In a research aircraft the electronics sit on the lid of a glued box that also serves as the aircraft's spine. The lid must carry them and help the box resist 0.7 N m of twist. Datum: x forward from the tail, y left from the centre line, in mm.

- It fits between end frames at x 427.8 and 788.2 and side walls at y ±28.5, 1.5 thick, which may be notched at their upper edges.
- A power board stands on 4 mm spacers, with M3 screws at x 504 and 566, y ±21. Nuts with 3.9 mm barrels go in from below, before the box is closed.
- The battery lead runs inside the box and comes up to the board at x 516, y −4. Its plug is 16 × 8.
- Undercarriage screws in the box's floor, at x 467.5 and 484.5, y 0, have 4.2 mm heads and must stay reachable.
- An autopilot of 82 × 50, 38 g, is taped on at x 622, and a payload of 100 g sits at x 690.

1,000 are needed a year.

Once the box is glued, little inside can be reached except through this plate, so its holes matter as much as its strength. It is laser-cut from 1.5 mm birch plywood, 360.5 × 57 mm, with five 14 mm tabs a side that lock into the walls.

The payload and autopilot weigh little. Stiffness in shear decides, and I open the sheet only where something must pass:

- Two 5 mm holes lie straight above the undercarriage's screws. They pass the 4.2 mm heads as well as a driver.
- Four 4 mm holes take the barrels of the board's nuts.
- One window, 12 × 20 mm with 3 mm corners, lets the battery lead and its 16 × 8 mm plug come up under the board. It leaves 2 mm all round the plug.

Forward of the board the plate is plain, which gives the autopilot's pads and the payload a flat surface for tape.

The part in CadQuery (millimetres):

```python
"""Avionics tray. The box's lid, with holes for the battery lead and the board's nuts, and over the undercarriage's screws."""

import cadquery as cq

FRONT_X = 758
REAR_X = 396
SHAFTS_X = (FRONT_X, REAR_X)
MAIN_WHEEL_X = 476
GEAR_SCREWS = 8.5
RAIL_T = 1.5
BOX_SKIN = 1.5
TAB_L = 14
RAIL_Y, RAIL_OUT = 28.5, 30
BOX_TABS = (456, 520, 580, 640, 690)
FORMER_AHEAD = 31
DRIVER_HOLE = 5
BLIND_HOLE = 4
BOARD_X = 535
BOARD_HOLES = (62, 42)
INLET_AT = (19, 4)
XT60 = (28, 16, 8)
FORMERS_X = [wing + FORMER_AHEAD for wing in SHAFTS_X]
BOX_X = (FORMERS_X[1] + RAIL_T / 2, FORMERS_X[0] - RAIL_T / 2)  # between the formers


def tray_outline(span, tabs):
    """A plate between the rails, with tabs through them."""
    return (
        cq.Sketch()
        .push([(sum(span) / 2, 0)])
        .rect(span[1] - span[0], 2 * RAIL_Y)
        .reset()
        .push([(x, 0) for x in tabs])
        .rect(TAB_L, 2 * RAIL_OUT)
        .reset()
        .clean()
    )


BOARD_SCREWS = [(a * BOARD_HOLES[0] / 2, b * BOARD_HOLES[1] / 2) for a in (-1, 1) for b in (-1, 1)]
MAIN_GEAR_SCREWS = [(MAIN_WHEEL_X + way * GEAR_SCREWS, 0) for way in (-1, 1)]

inlet = (
    cq.Workplane("XY")
    .box(XT60[2] + 4, XT60[1] + 4, BOX_SKIN, centered=(True, True, False))
    .edges("|Z")
    .fillet(3)
    .translate((BOARD_X - INLET_AT[0], -INLET_AT[1], 0))
)

tray = (
    cq.Workplane("XY")
    .placeSketch(tray_outline(BOX_X, BOX_TABS))
    .extrude(BOX_SKIN)
    .pushPoints(MAIN_GEAR_SCREWS)
    .circle(DRIVER_HOLE / 2)
    .cutBlind(BOX_SKIN)
    .pushPoints([(BOARD_X + x, y) for x, y in BOARD_SCREWS])
    .circle(BLIND_HOLE / 2)
    .cutBlind(BOX_SKIN)
    .cut(inlet)
)

result = tray
```
